Robot mowers cut with small loose blades that fling out as the disc turns and fold away when they hit something hard. This one swings on a fixed shoulder, 5 mm in diameter and 1.3 mm long, at a radius of 85 mm, and must cut a circle of 220 mm inside a guard whose wall is at 115 mm. The disc makes up to 2,900 rpm and may turn either way; above the blade there are 1.7 mm to the disc, grass is often wet, owners replace blades with a screwdriver, and three per mower make 150,000 a year.

Little mass means little harm when it strikes, so the blade is a plain strip of 35 x 18 x 0.6 mm, about 2.6 g. Its end lies 24.6 mm from the pivot, which puts the corners on the 110 mm radius and leaves 5 mm to the guard.

The pull is 0.0026 kg × 0.092 m × 304² = 22 N. Beside the 5.3 mm hole 12.7 mm of width remains, so the stress is 3 MPa. On the 1.3 mm shoulder the blade has 0.7 mm of end play and swings freely.

Both long edges are ground to 17°, so it cuts whichever way the disc turns. Each edge keeps a land of 0.1 mm, which chips less than a feather edge.

420 stainless resists wet grass and hardens to 52 HRC. Blanking hole and outline in one stroke keeps the blades alike, which the disc's balance needs.

CAD program (build123d, mm):

```python
"""Blade. About its pivot; z is 0 on its underside."""

import math
from build123d import *

BLADE_L = 35
BLADE_W = 18
BLADE_T = 0.6
BLADE_HOLE = 5.3
BLADE_TIP = 24.6  # from its pivot


def rounded(corners, plane=Plane.XY, inset=0.0):
    """A closed wire of lines and arcs through corners (u, v, radius), moved in by inset."""
    points = [Vector(c[0], c[1]) for c in corners]
    following = points[1:] + points[:1]
    sense = math.copysign(1, sum(p.cross(q).Z for p, q in zip(points, following)))
    ways = [(q - p).normalized() for p, q in zip(points, following)]
    bends = []
    for k, corner in enumerate(corners):
        a, b = ways[k - 1], ways[k]
        turn = math.atan2(a.cross(b).Z, a.dot(b))
        at = points[k] + Vector(-a.Y - b.Y, a.X + b.X) * (sense * inset / (1 + a.dot(b)))
        r = max(corner[2] - inset * math.copysign(1, turn * sense), 0.3) if len(corner) > 2 and corner[2] else 0
        reach = r * math.tan(abs(turn) / 2)
        bends.append([at - a * reach, at + (b - a).normalized() * (r / math.cos(turn / 2) - r), at + b * reach] if r else [at])
    bends = [[plane.from_local_coords(p) for p in bend] for bend in bends]
    edges = []
    for bend, onward in zip(bends, bends[1:] + bends[:1]):
        if len(bend) == 3:
            edges.append(Edge.make_three_point_arc(*bend))
        if (onward[0] - bend[-1]).length > 1e-6:
            edges.append(Edge.make_line(bend[-1], onward[0]))
    return Wire(edges)


def along(profile, x0, x1):
    """A cross profile of (y, z, radius), drawn from x0 to x1."""
    return Solid.extrude(Face(rounded(profile, Plane.YZ.offset(x0))), (x1 - x0, 0, 0))


def cut(*shapes):
    add(list(shapes), mode=Mode.SUBTRACT)


BLADE_BEVEL = 17  # degrees, on both long edges

run = (BLADE_T - 0.1) / math.tan(math.radians(BLADE_BEVEL))
with BuildPart() as blade:
    with BuildSketch():
        with Locations((BLADE_TIP - BLADE_L / 2, 0)):
            RectangleRounded(BLADE_L, BLADE_W, 0.6)
        Circle(BLADE_HOLE / 2, mode=Mode.SUBTRACT)
    extrude(amount=BLADE_T)
    cut(*(along([(s * BLADE_W / 2, 0.1), (s * BLADE_W / 2, BLADE_T), (s * (BLADE_W / 2 - run), BLADE_T)], -BLADE_L, BLADE_L) for s in (-1, 1)))

result = blade.part
```
